- This end shield joins a three-phase motor to a gearbox and holds the motor's lower bearing.
- Datum: its seat on the gearbox, z = 0, on the motor axis; +z into the motor.
- Gearbox: a 30 mm locating bore; four M5 screws from below at (±10, ±21), reaching 11 mm in; an O-ring groove in its face, 58.5 mm outside. Nearby, its top and a gasket on it rise to z = 6, as close as 39.3 mm to the axis.
- Bearing: 35 mm outside, from z = 5.5 to 15.5, pushed upward by a 1.5 mm high wave washer. Load in a jam: 86 N at the pinion x 150 / 120.5 = 107 N.
- A 15.2 mm pinion passes through.
- Motor shell: 80 mm bore, standing at z = 17.5. Four M4 tie bolts at (±33, ±33) clamp it, with their heads under this part.
- Room: a tube stands 47 mm from the axis.
- Outdoors, IP65, -20 to 60 °C. 6,000 yearly.

Bearing, gearbox spigot and shell spigot must share one axis. I die-cast the shield in A380, which suits 6,000 a year, then turn those three faces.

- **Neck:** 12.5 mm high and about 62 mm across, so its face covers the O-ring groove. It lifts the flange over the gearbox's raised top, and most of the bearing sits inside it.
- **Bearing seat:** 35 mm, open upward, with its floor at z = 4 for the wave washer. A 25 mm hole below lets the pinion through.
- **Screws:** the floor is only 4 mm thick, so four ribs between bearing boss and neck wall hold M5 threads 12.5 mm deep. The holes are blind, which keeps gear grease out of the motor.
- **Flange:** 89 mm round, 2.5 mm clear of the tube, with four lugs that carry the tie bolts outside the shell.
- **Shell joint:** a 79.95 mm spigot, 6 mm high. Its 77.6 mm groove leaves 1.2 mm for a 1.5 mm O-ring, a 20% squeeze.

The model, in build123d:

```python
"""Drive shield."""

from math import acos, atan2, cos, degrees, radians, sin, tan
from build123d import *

CLEAR = {4: 4.5, 5: 5.5}  # ISO 273 holes
PITCH = {3: 0.5, 4: 0.7, 5: 0.8, 6: 1, 10: 1.5}
SHORT_DRAFT = 3
ROOT = 0.8
MOTOR_SCREWS = [(x, y) for x in (-10, 10) for y in (-21, 21)]
SPIGOT_D = 30
SHELL_BORE = 80
NECK_D, NECK_H, FLANGE_D, FLANGE_H, LUG_R = 62, 12.5, 89, 5, 5
TIES = [(x, y) for x in (-33, 33) for y in (-33, 33)]
LIP_D, LIP_BORE, LIP_H, GROOVE_D, GROOVE_Z, GROOVE_W = SHELL_BORE - 0.05, 72, 6, 77.6, 1.5, 2
LIP = [(LIP_D, 0), (LIP_D, GROOVE_Z), (GROOVE_D, GROOVE_Z), (GROOVE_D, GROOVE_Z + GROOVE_W),
       (LIP_D, GROOVE_Z + GROOVE_W), (LIP_D, LIP_H - 0.5), (LIP_D - 1, LIP_H)]
LIP_INSIDE = [(LIP_BORE, 0), (LIP_BORE + 1, LIP_H)]
BEARING_D = 35
SEAT_Z = 4
SEAT_RELIEF = 25
SPIGOT_H = 4
SPIGOT = [(SPIGOT_D - 1, -SPIGOT_H), (SPIGOT_D - 0.04, 1 - SPIGOT_H), (SPIGOT_D - 0.04, 0)]
MOTOR_TAP = 12.5
FLIP = Rot(X=180)


def level(z):
    return Plane.XY.offset(z)


def toward(points, rib):
    return [Rot(Z=degrees(atan2(y, x))) * rib for x, y in points]


def half_section(outside, inside=()):
    """The face that revolves into a turned piece; both outlines run upward."""
    foot = [] if inside and inside[0][1] == outside[0][1] else [(0, outside[0][1])]
    head = [] if inside and inside[-1][1] == outside[-1][1] else [(0, outside[-1][1])]
    return ring_section([*foot, *outside, *head, *inside[::-1]])


def ring_section(points):
    with BuildSketch(Plane.XZ) as sketch:
        Polygon(*[(d / 2, z) for d, z in points], align=None)
    return sketch.sketch


def flange_outline():
    """A round motor flange that runs out into four lugs."""
    reach = Vector(TIES[0]).length
    spread = acos((FLANGE_D / 2 - LUG_R) / reach)
    x, y = cos(spread), sin(spread)
    with BuildSketch() as sketch:
        Circle(FLANGE_D / 2)
        with PolarLocations(0, 4, 45):
            Polygon((0, 0), (FLANGE_D / 2 * x, -FLANGE_D / 2 * y), (FLANGE_D / 2 / x, 0), (FLANGE_D / 2 * x, FLANGE_D / 2 * y), align=None)
        fillet(sketch.vertices().sort_by_distance((0, 0, 0))[-4:], LUG_R)
    return sketch.sketch


def drafted(outline, start, end, angle=SHORT_DRAFT, edge=0):
    """A prism that narrows from height start to height end, where its edge is rounded; a number is a diameter."""
    with BuildPart() as prism:
        with BuildSketch(level(start)):
            add(outline) if isinstance(outline, Sketch) else Circle(outline / 2)
        extrude(amount=end - start)
        draft(prism.faces().filter_by(Plane.XY, reverse=True), level(start), angle if end > start else -angle)
        if edge:
            fillet(edges_at(prism, end), edge)
    return prism.part


def rounded(width, height, radius):
    with BuildSketch() as sketch:
        RectangleRounded(width, height, radius)
    return sketch.sketch


def core_hole(d, depth, pitch=0):
    """Diameter, full depth and tip depth of the drill under a blind tapped or reamed hole."""
    core, end = (d - pitch, depth + 1.6 * pitch) if pitch else (round(d - 0.2, 1), depth + 0.6)
    return core, end, end + core / 2 * tan(radians(20))


def blind(d, depth, pitch=0):
    """A tapped or reamed hole, downward from z = 0."""
    core, end, tip = core_hole(d, depth, pitch)
    with BuildPart() as hole:
        revolve(ring_section([(0, -tip), (core, -end), (core, -depth), (d, -depth), (d, 0), (0, 0)]), Axis.Z)
    return hole.part


def edges_at(part, z):
    return [e for e in part.edges() if abs(e.bounding_box().min.Z - z) + abs(e.bounding_box().max.Z - z) < 0.02]


def roots(part, z):
    """The edges at which bosses stand on the faces at that height."""
    floors = [face for face in part.faces().filter_by(Plane.XY) if abs(face.center().Z - z) < 0.01]
    return [edge for face in floors for wire in face.inner_wires() for edge in wire.edges()]


def turned(outside, inside=()):
    with BuildPart() as piece:
        revolve(half_section(outside, inside), Axis.Z)
    return piece.part


def shield_casting():
    """The drive shield without its turned spigots."""
    top = NECK_H + FLANGE_H
    with BuildPart() as shield:
        add(drafted(flange_outline(), top, NECK_H, edge=2))
        add(drafted(NECK_D + 0.5, NECK_H, 0, 2))
        fillet(roots(shield, NECK_H), 2)
        add(drafted(NECK_D - 5, top, SEAT_Z, edge=ROOT), mode=Mode.SUBTRACT)
        add(drafted(BEARING_D + 8, SEAT_Z, top))
        fillet(roots(shield, SEAT_Z), ROOT)
        add(toward(MOTOR_SCREWS, Pos(X=24.5) * drafted(rounded(11, 9, 1), SEAT_Z, top)))  # screw ribs
    return shield.part


with BuildPart() as shield:
    add(shield_casting())
    add(Pos(Z=NECK_H + FLANGE_H) * turned(LIP, LIP_INSIDE))
    add(turned(SPIGOT))
    with Locations((0, 0, NECK_H + FLANGE_H)):
        CounterBoreHole(SEAT_RELIEF / 2, BEARING_D / 2, NECK_H + FLANGE_H - SEAT_Z)
    with Locations(*TIES):
        Hole(CLEAR[4] / 2)
    add([Pos(p) * FLIP * blind(5, MOTOR_TAP, PITCH[5]) for p in MOTOR_SCREWS], mode=Mode.SUBTRACT)

result = shield.part
```
